Two of these bevel gears share the torque inside a car's differential, 200,000 a year, each balancing between two facing side gears that load it with 12.3 kN apiece on the same side, in either sense. From the point where all axes cross, the side gears have 15 teeth of module 4.5 mm at a cone distance of 40.6 mm, pressure angle 25° and addendum 2.6 mm; the pinion turns on a hard 15.95 mm shaft with two flats, 13 mm apart, facing the side gears, and thrusts outward on a dished washer 1 mm thick whose outer face has a radius of 43 mm. It stands still on the shaft on a straight road and spins in bends, with splashed oil only, and it enters the case through a window 60 mm high.

Its teeth are pushed from one side by both neighbours and bend both ways, so they get the larger share of the pitch: 8.6 mm thick at the pitch cone, with a 6 mm addendum. There are 10, which fits the 40.6 mm cone distance.

The gear is 52 mm across and starts 22 mm from the centre, where about 4 mm of metal remains between the bore and the tooth roots.

The 16 mm bore carries 24.6 kN. The shaft's flats leave a 13 mm wide land, so the mean pressure is 24,600 / (13 x 18.7) = 101 MPa. It is higher at the inner end, because the teeth push about 3 mm inboard of the bore's middle. That calls for a hard, ground bore.

The back is a sphere of 41.98 mm radius, which centres itself in the washer with 0.02 mm of play.

Forged with its teeth in 16MnCr5, it is finished on the flanks, bored, case-hardened and ground.

The model, in FreeCAD:

```python
"""Pinion."""

from math import acos, asin, atan, cos, degrees, hypot, pi, radians, sin, tan

import FreeCAD as App
import Part
from FreeCAD import Vector

EDGE = 0.5
SEAT_R = 43  # spherical pinion seats
PINION_TEETH, SIDE_TEETH, MODULE, PRESSURE, BACKLASH = 10, 15, 4.5, 25, 0.04
PINION_ADDENDUM, SIDE_ADDENDUM, ROOT_CLEARANCE, ROOT_ROUND, FLANK_DRAFT = 6, 2.6, 1, 1.8, 3.5
WASHER_T, END_PLAY = 1, 0.02
PINION_D, PINION_TOE = 52, 22
SHAFT_BORE = 16
CONE_DISTANCE = MODULE * hypot(PINION_TEETH, SIDE_TEETH) / 2
BACK_R = SEAT_R - WASHER_T - END_PLAY


def polar(r, angle):
    return r * cos(angle), r * sin(angle)


def bevel_cones(teeth):
    """Half angles of the root, pitch and tip cones of the bevel gear with so many teeth."""
    own, other = (PINION_ADDENDUM, SIDE_ADDENDUM)[:: 1 if teeth == PINION_TEETH else -1]
    pitch = asin(teeth * MODULE / 2 / CONE_DISTANCE)
    return pitch - atan((other + ROOT_CLEARANCE) / CONE_DISTANCE), pitch, pitch + atan(own / CONE_DISTANCE)


def bevel_flank(teeth, share):
    """A ray from the apex along the spherical involute flank of the gap on the x axis; share is 0 at the flank's foot, and 1 just past its tip."""
    root, pitch, tip = bevel_cones(teeth)
    base = asin(sin(pitch) * cos(radians(PRESSURE)))
    shift = (PINION_ADDENDUM - SIDE_ADDENDUM) * tan(radians(PRESSURE)) * (1 if teeth == PINION_TEETH else -1)
    half_gap = (pi * MODULE / 2 - shift + BACKLASH / 2) / (teeth * MODULE)
    involute = lambda cone: acos(cos(cone) / cos(base)) / sin(base) - acos(tan(base) / tan(cone))
    # The flank begins above the root's round, and where it has draft enough to leave the die
    foot = max(root + ROOT_ROUND / CONE_DISTANCE, acos(cos(base) * cos(asin(sin(radians(FLANK_DRAFT)) / sin(base)))))
    cone = foot + (tip + 0.01 - foot) * share
    return Vector(*polar(sin(cone), half_gap + involute(cone) - involute(pitch)), cos(cone))


def bevel_gaps(teeth, stock=0):
    """The tooth gaps of a straight bevel gear, with stock left on the flanks but not in the roots."""
    root, pitch, _ = bevel_cones(teeth)
    upright = App.Rotation(Vector(0, 1, 0), -degrees(pitch))
    rays = [upright.multVec(bevel_flank(teeth, k / 5)) for k in range(6)]
    points = [
        Vector(CONE_DISTANCE * ray.x / ray.z, CONE_DISTANCE * ray.y / ray.z - stock * part, CONE_DISTANCE)
        for ray, part in zip(rays, (0, 0.2, 0.6, 1, 1, 1))
    ]
    mirrored = [Vector(p.x, -p.y, p.z) for p in points]
    flank = Part.BSplineCurve()
    flank.interpolate(points)
    foot = flank.toShape().tangentAt(flank.FirstParameter)

    bottom = Vector(CONE_DISTANCE * tan(root - pitch), 0, CONE_DISTANCE)
    reach = (points[0] - bottom).Length / 3
    along = Vector(0, 1.3, 0) * reach
    root_in = Part.BezierCurve()
    root_in.setPoles([mirrored[0], mirrored[0] + Vector(-foot.x, foot.y, 0) * reach, bottom - along, bottom])
    root_out = Part.BezierCurve()
    root_out.setPoles([bottom, bottom + along, points[0] - foot * reach, points[0]])

    # Join the flanks and the root into one smooth curve
    curve = Part.BSplineCurve()
    curve.interpolate(mirrored[::-1])
    for piece in (root_in.toBSpline(), root_out.toBSpline(), flank):
        curve.join(piece)

    top = Part.makePolygon([
        points[-1],
        Vector(2 * MODULE, points[-1].y + 1, CONE_DISTANCE),
        Vector(2 * MODULE, -points[-1].y - 1, CONE_DISTANCE),
        mirrored[-1],
    ])
    section = Part.Wire([curve.toShape()] + top.Edges)
    gap = Part.makeLoft([section.scaled(f) for f in (0.4, 1.4)], True, True)
    gap.rotate(Vector(0, 0, 0), Vector(0, 1, 0), degrees(pitch))
    return [gap.rotated(Vector(0, 0, 0), Vector(0, 0, 1), 360 * k / teeth) for k in range(teeth)]


tip = bevel_cones(PINION_TEETH)[2]
bore, r = SHAFT_BORE / 2, PINION_D / 2
profile = [(bore + EDGE, PINION_TOE), (PINION_TOE * tan(tip), PINION_TOE), (r, r / tan(tip)), (r, SEAT_R), (bore, SEAT_R), (bore, PINION_TOE + EDGE)]
outline = Part.makePolygon([Vector(x, 0, z) for x, z in profile + profile[:1]])
pinion = Part.Face(outline).revolve(Vector(0, 0, 0), Vector(0, 0, 1), 360)
pinion = pinion.common(Part.makeSphere(BACK_R))
pinion = pinion.cut(bevel_gaps(PINION_TEETH))

result = pinion
Part.show(result)
```
